- Covers one half of a rack pinion on the carriage of a linear robot, so that no hand or cable gets in from that side. A second cover closes the other half.
- Datum: the pinion's axis at the gearbox's mounting face. x runs along the beam, y up, z along the shaft. This half lies at negative x.
- The pinion is 128 mm across its tips, from z = 43 to 85.
- The drive bracket fills z = 0 to 20, is 180 wide, and its top edge is at y = 66. That edge has M5 threads at x = -20 and -70, z = 13.
- The rack passes overhead from z = 43, its tooth tips at y = 56.
- The carriage's top is at y = -74. Thin grease tubes lie on it near the bracket.
- The beam's side stands at z = 88 and its underside at y = -30.5; the strip under its rail begins at z = 103. On the carriage, the guide blocks' flanges are 14 mm high and reach z = 83 in the cover's way out. With the beam drawn in, the flange on its end reaches z = 80 at x = -324; running the beam out carries it further off.
- It must go on and off with rack and beam in place, moving only along x.
- Indoors, oily; 60 a year.

Only movement along the beam is possible, so the cover has one top flange and one side wall, with nothing that hooks behind the pinion. I laser-cut it from 2 mm S235 and bend it once.

The side wall stands at x = -90, flush against the bracket's side and 26 mm clear of the tooth tips. The top flange rests on the bracket's edge at y = 66 and has two 5.5 mm holes over the threads. It stops 0.5 mm short of the axis, which leaves a 1 mm slit to the other half.

Three steps let it slide. From z = 40 outward everything above y = 53 is cut away, so it passes 3 mm under the rack's teeth. Near the bracket, up to z = 35, the lower edge is raised to 14 mm above the carriage and clears the grease tubes. Further out it comes down to 7 mm. Below y = -57 the wall ends at z = 79, so it passes 4 mm beside the blocks' flanges, and 3 mm above them where it is longer.

Between y = -57 and y = 53 the wall runs on to z = 85, level with the pinion's outer face, which leaves 3 mm at the beam's side. If it ended at z = 79 there too, 9 mm would stay open, enough for a finger or a thin cable. The longer wall doesn't pass the flange on the beam's end, so the beam must be run out 300 mm before the cover goes on or off.

Low down, the cover doesn't keep out a finger or a thin cable. Beneath the beam 18 mm stay open between the wall's end and the rail's strip, and 24 mm below y = -57. Under the wall it is 14 mm at the raised edge and 7 mm at the rest. The lower gaps must stay for blocks and tubes, so the robot may run only behind a fence whose gate stops the drives, and the cables on the carriage must be tied down clear of those gaps. A cover that slides out along the beam can't close them, so the lead engineer must decide whether fence and ties are enough.

The part in FreeCAD (millimetres):

```python
"""Mirrored pinion shield."""

import math
import FreeCAD as App
import Part
from FreeCAD import Vector

BACK = Vector(0, 1, 0)
UP = Vector(0, 0, 1)


def pair(dx, x=0, y=0):
    return [(x - dx / 2, y), (x + dx / 2, y)]


CLEARANCE = {3: 3.4, 4: 4.5, 5: 5.5, 6: 6.6, 8: 9, 10: 11, 12: 13.5}
MODULE = 4
PINION_TEETH = 30
PINION_R = MODULE * PINION_TEETH / 2
GUARD_T = 2
BRACKET_W = 180
BRACKET_H = 140
BRACKET_AXIS = 74
BRACKET_TOP = Vector(0, BRACKET_H - BRACKET_AXIS, 13)
SHIELD_SCREWS = [pair(50, side * BRACKET_W / 4) for side in (1, -1)]


def span(size):
    return size if isinstance(size, tuple) else (-size / 2, size / 2)


def pad(x, y, z):
    """A box. Each size is (from, to), or a width about the middle."""
    (x0, x1), (y0, y1), (z0, z1) = span(x), span(y), span(z)
    return Part.makeBox(x1 - x0, y1 - y0, z1 - z0, Vector(x0, y0, z0))


def folded(start, half, top, low, t, z):
    """The section of a sheet bent down at (half, top): the metal lies outside the corner, inside radius t."""
    centre = Vector(half - t, top - t, z)
    diagonal = Vector(math.sqrt(0.5), math.sqrt(0.5), 0)
    a, b = Vector(start, top, z), Vector(half - t, top, z)
    c, d = Vector(half, top - t, z), Vector(half, low, z)
    e, f = Vector(half + t, low, z), Vector(half + t, top - t, z)
    g, h = Vector(half - t, top + t, z), Vector(start, top + t, z)
    edges = [
        Part.LineSegment(a, b).toShape(),
        Part.Arc(b, centre + diagonal * t, c).toShape(),
        Part.LineSegment(c, d).toShape(),
        Part.LineSegment(d, e).toShape(),
        Part.LineSegment(e, f).toShape(),
        Part.Arc(f, centre + diagonal * (2 * t), g).toShape(),
        Part.LineSegment(g, h).toShape(),
        Part.LineSegment(h, a).toShape(),
    ]
    return Part.Face(Part.Wire(edges))


def make_pinion_shield():
    """One of two halves, stepped under the rack and over grease tubes and guide blocks, so that it slides out along the beam."""
    half, low, top = BRACKET_W / 2, 7 - BRACKET_AXIS, BRACKET_TOP.y
    shield = folded(0.5, half, top, low, GUARD_T, 6).extrude(UP * (85 - 6))
    cuts = [
        pad(2 * BRACKET_W, (PINION_R - MODULE - 3, BRACKET_H), (40, 87)),
        pad(2 * BRACKET_W, (low, low + 7), (6, 35)),
        pad(2 * BRACKET_W, (low, low + 10), (79, 87)),  # passes the blocks' flanges
    ]
    for x, y in SHIELD_SCREWS[0]:
        cuts.append(Part.makeCylinder(CLEARANCE[5] / 2, GUARD_T, BRACKET_TOP + Vector(x, 0, -y), BACK))
    for tool in cuts:
        shield = shield.cut(tool)
    return shield.removeSplitter()


result = make_pinion_shield().mirror(Vector(0, 0, 0), Vector(1, 0, 0))
Part.show(result)
```
